This is one of the long members under the deck of a light hovering craft, reaching from wing edge to wing edge. Positions run from its middle, depths from the deck surface.

- Crossing members, 2 mm thick, at ±252 mm; they fill depths 1 to 5.5 mm.
- Edge members, 2 mm thick, at ±399 mm; they fill the top 3 mm.
- A 1 mm panel lies on it, flush with the deck, out to ±253 mm.
- A tenon, 1.5 mm thick, enters at the middle, at depths 4 to 7 mm.
- 2 mm dowels enter at ±125 mm, depth 7 mm; 0.8 mm wires pass at ±220 mm, depth 5.5 mm.
- Feet at 235 to 240 mm and plates at 240 to 264 mm bear at depth 10 mm. Tip plates bear at depth 6 mm over the last 20 mm.
- Carrying puts 0.86 N on each end.
- Dry outdoor use, least possible mass. Two are needed a year.

Mass and bending decide this part, so it is a thin cedar strip on edge: 800 mm long and 2 mm thick. Routing cuts the whole outline, laps and holes from flat stock.

The depth follows the moment. Under the panel it is 12 mm, at the crossings 9 mm and at the tips 6 mm. Eight windows, 33 x 7 mm, leave two 2.5 mm flanges and still keep 80% of the solid section's stiffness. Solid wood stays between them for the tenon and the dowels.

The crossing lap is the weakest place. It opens upward and leaves 4.5 mm: 0.86 N x 147 mm / 6.75 mm³ = 19 MPa, well under cedar's roughly 50 MPa. The notch is 2.3 mm wide for glue, with reliefs beside its floor for the cutter's radius. Flat lands at depths 10 and 6 mm seat the feet and plates. The top is rebated 1 mm, so the panel lies flush.

The part in build123d (millimetres):

```python
"""Lower rail, drawn flat: x runs from its middle, y points up and y = 0 is the deck, so depths are negative y."""

import math
from build123d import *

SPAN = 800
ENDS = (-1, 1)
GLUE = 0.3  # play of a glued housing, which takes up the scatter of both parts
RELIEF = 1.6  # clears the cutter's radius beside the floor of a lap
GRID = 502  # between the rails
RAIL_W, ROOT_H, TIP_H = 2, 10, 6
RAIL_X = (GRID + RAIL_W) / 2
OUTER_L = GRID + 2 * RAIL_W
BELLY_H, BELLY_TO, LAND_FROM, LAND_TO = 13, 165, 232, 266
WINDOW_L, WINDOW_H, WINDOW_XS = 33, 7, (24, 62, 100, 148)
KEEL_T = 1.5
KEEL_END_H = 6
TENON_H = 3
MORTISE_W, MORTISE_L = KEEL_T + GLUE, TENON_H + 1  # its round ends clear the tenon's corners
RIB_Y = 125
RAIL_HOLE, RAIL_LEAD_Y = 2.1, 220  # for ribs and wing leads, at half depth
GUSSET = 20
PANEL = OUTER_L  # it lies in a rebate of this rail
PANEL_T = 1
WEB_Z = -(PANEL_T + BELLY_H) / 2  # the middle of a rail's belly


def mirrored(half):
    """An outline from its +x half."""
    return half + [(-x, y) for x, y in half[::-1]]


FROM_ABOVE = (Align.CENTER, Align.MIN)


def laps(places, width, opening):
    """Notches with a relief at each side of the floor; places: the middles of their floors."""
    with BuildSketch() as notches:
        with Locations(places):
            Rectangle(width, BELLY_H, align=opening)
            SlotOverall(width + RELIEF, RELIEF, align=opening)
    return notches.sketch


def both_ways(x, y):
    return [(end * x, y) for end in ENDS]


def end_laps(length, way):
    """Half laps in both ends of a rail, open upward (way 1) or downward (-1), with a relief in each corner."""
    shoulder, offset = length / 2 - RAIL_W, RELIEF / math.sqrt(8)
    with BuildSketch() as notches:
        with Locations(both_ways(length / 2, (way - 1) * TIP_H / 2)):
            Rectangle(2 * RAIL_W, TIP_H)
        with Locations(both_ways(shoulder + offset, way * offset - TIP_H / 2)):
            Circle(RELIEF / 2)
    return notches.sketch


opening = FROM_ABOVE

rebate, root_middle = (PANEL + GLUE) / 2, -(PANEL_T + ROOT_H) / 2
with BuildPart() as rail:
    with BuildSketch():
        Polygon(*mirrored([(BELLY_TO, -BELLY_H), (LAND_FROM, -ROOT_H), (LAND_TO, -ROOT_H), (SPAN / 2 - GUSSET, -TIP_H), (SPAN / 2, -TIP_H),
                           (SPAN / 2, 0), (rebate + PANEL_T, 0), (rebate, -PANEL_T)]), align=None)
        add(laps(both_ways(RAIL_X, root_middle), RAIL_W + GLUE, opening), mode=Mode.SUBTRACT)
        add(end_laps(SPAN, 1), mode=Mode.SUBTRACT)
        with Locations([place for x in WINDOW_XS for place in both_ways(x, WEB_Z)]):
            SlotOverall(WINDOW_L, WINDOW_H, mode=Mode.SUBTRACT)
        with Locations((0, TENON_H / 2 - PANEL_T - KEEL_END_H)):
            SlotOverall(MORTISE_L, MORTISE_W, rotation=90, mode=Mode.SUBTRACT)
        with Locations(both_ways(RIB_Y, WEB_Z) + both_ways(RAIL_LEAD_Y, root_middle)):
            Circle(RAIL_HOLE / 2, mode=Mode.SUBTRACT)
    extrude(amount=RAIL_W)

result = rail.part
```
